This part carries a pipette's stepper motor and guides the slider that stops its lead screw turning. Along the axis from the collar's floor (two 2.4 mm holes for 2.2 mm tapping screws, 10.8 mm apart), the shells' ribs bear at 6 mm, the 8 mm slider stops at 8.5 and 43 mm, the home sensor lies at 17.5 mm (the same screws, 15.6 mm apart, seat 4.2 mm forward), 1.9 mm shell pins at 41 mm, 9 mm either side, between shell posts that clamp 4.2 mm forward and 2.5 mm back, and the motor's face at 47.5 mm, with an 8 mm boss and two M2 holes 15 mm apart. The slider has a 7.7 mm body and wings 10.7 mm across, 1.1 mm forward; a 6 mm push rod is on the axis, a 3 mm ejector rod 16 mm forward, whose 6 mm clips stop at 6 and 8.4 mm and whose spring stands at 47.5 mm, the motor pushes with 35 N, the shells leave 18.7 mm across at the foot and 25 mm at the motor, and 10,000 are needed yearly.

Motor, guides and end stops have to stay in line, so one moulding holds them all. PA6-GF30 gives it stiffness.

Two rails join a foot plate and a motor plate, each 2.5 mm thick. When the motor drives the slider onto the foot plate, the rails are pulled: 35 N over two sections of 10.7 mm², ribs left out, is 1.6 MPa.

Ribs 1.8 mm thick face each other 8.2 mm apart. They leave 0.25 mm beside the slider's body and 0.2 mm under its wings, so it cannot turn. The foot plate is the lower stop. The upper one is where the ribs thicken to 4.8 mm.

Both plates guide the ejector rod in 3.24 mm holes; the foot plate stops its clips, and the motor plate carries its spring. The foot plate also has a 2.3 mm hole in line with one motor screw, for its key. Ears with 2.1 mm holes fit over the shell pins, and two 4.4 mm posts reach the collar for its screws.

The model, in build123d:

```python
"""Frame. Two rails with guide ribs between the foot plate and the motor plate.
X runs along the axis toward the motor, with the collar's floor at X = 131; Z points forward, and the axis is at Y = Z = 0."""

from math import pi
from build123d import *

DRAFT = 1
FRAME_PINS = [(172, -9), (172, 9)]
PIN_D = 1.7
PILOT = 1.75
PISTON_D = 17
STROKE = round(5000 * 1.02 / (pi * PISTON_D ** 2 / 4), 1)  # the liquid's weight stretches the air cushion by 2% of the dose
PURGE, OVERRUN = 3, 0.5
COLLAR_X = 129
COLLAR_FLOOR = 2
FOOT_X, MOTOR_PLATE_X, PLATE_T, PLATE_DRAFT = 137, 176, 2.5, 0.01
MOTOR_X = MOTOR_PLATE_X + PLATE_T
MOTOR_SCREWS = [(3.75, 6.5), (-3.75, -6.5)]
COLLAR_SCREWS = [(-5.4, 0), (5.4, 0)]
RAIL_Y, RAIL_TOP, RAIL_BOTTOM, GUIDE_Y, GUIDE_T = 7.5, 4.2, -2.5, 4.1, 1.8
SLIDER_X, SLIDER_L = FOOT_X + PLATE_T + PURGE + OVERRUN, 8
SENSOR_X = 148.5
SENSOR_Y = 7.8
PUSH_ROD_D = 6
ROD_Z = 16
ROD_D = 3
UP = (Align.CENTER, Align.CENTER, Align.MIN)


def across(x):
    """The plane square to the axis at x; it sketches in Y and Z."""
    return Plane.YZ.offset(x)


def block(x0, x1, y0, y1, z0, z1):
    return Solid.make_box(abs(x1 - x0), abs(y1 - y0), abs(z1 - z0), Plane((min(x0, x1), min(y0, y1), min(z0, z1))))


def prism(outline, y0=-80, y1=80):
    """An outline in X and Z, drawn out along Y."""
    return Solid.extrude(Face(Wire.make_polygon([(x, y0, z) for x, z in outline])), (0, y1 - y0, 0))


with BuildPart() as frame:
    with BuildSketch():
        with Locations([((FOOT_X + MOTOR_X) / 2, side * RAIL_Y) for side in (1, -1)]):
            Rectangle(MOTOR_X - FOOT_X - 1, 1.8)
    plan = frame.pending_faces[:]
    extrude(amount=RAIL_TOP, taper=DRAFT)
    extrude(plan, amount=RAIL_BOTTOM, taper=9)
    for side in (1, -1):
        for end in (RAIL_TOP, RAIL_BOTTOM):
            with Locations(Plane((SENSOR_X, side * SENSOR_Y, 0), (1, 0, 0), (0, 0, end))):
                Cone(2.2, 2.1 if end > 0 else 1.6, abs(end), align=UP)
        add(block(FOOT_X + 1, MOTOR_X - 1, side * GUIDE_Y, side * RAIL_Y, -GUIDE_T / 2, GUIDE_T / 2))
        add(block(SLIDER_X + SLIDER_L + STROKE + OVERRUN, MOTOR_X - 1, side * GUIDE_Y, side * RAIL_Y, -2.4, 2.4))
    for x, y in FRAME_PINS:  # ears that the shells' posts clamp
        add(prism([(x - 2.4, 0), (x - 2.3, RAIL_BOTTOM), (x + 2.3, RAIL_BOTTOM), (x + 2.4, 0), (x + 2.3, RAIL_TOP), (x - 2.3, RAIL_TOP)], y * 0.8, y * 1.22))
    for x, r in ((FOOT_X, 6), (MOTOR_PLATE_X, 10.5)):
        with BuildSketch(across(x)):
            Circle(r)
            Polygon((-8.5, 0), (-8, -2.6), (8, -2.6), (8.5, 0), (8.5, 5), (3, ROD_Z + 1), (-3, ROD_Z + 1), (-8.5, 5), align=None)
            with Locations((0, ROD_Z)):
                Circle(3.3)
                Circle(ROD_D / 2 + 0.12, mode=Mode.SUBTRACT)
            Circle(PUSH_ROD_D / 2 + 0.15 if x == FOOT_X else 4.05, mode=Mode.SUBTRACT)
            with Locations(MOTOR_SCREWS):  # in the foot plate, the way for their key
                Circle(1.15, mode=Mode.SUBTRACT)
        plate = extrude(amount=PLATE_T, mode=Mode.PRIVATE)
        inner, lean = (x + PLATE_T, -PLATE_DRAFT) if x == FOOT_X else (x, PLATE_DRAFT)
        add(plate - prism([(inner + 25 * lean, -25), (inner, 0), (inner + 25 * lean, 25), (SENSOR_X, 0)]))
    with Locations(across(COLLAR_X + COLLAR_FLOOR)):
        with Locations(COLLAR_SCREWS):
            Cylinder(2.2, FOOT_X - COLLAR_X - COLLAR_FLOOR, align=UP)
            Cylinder(PILOT / 2, 6.5, align=UP, mode=Mode.SUBTRACT)
    with Locations(FRAME_PINS):
        Cylinder(PIN_D / 2 + 0.2, 10, mode=Mode.SUBTRACT)
    with Locations([(SENSOR_X, side * SENSOR_Y) for side in (1, -1)]):
        Cylinder(PILOT / 2, 10, mode=Mode.SUBTRACT)

result = frame.part
```
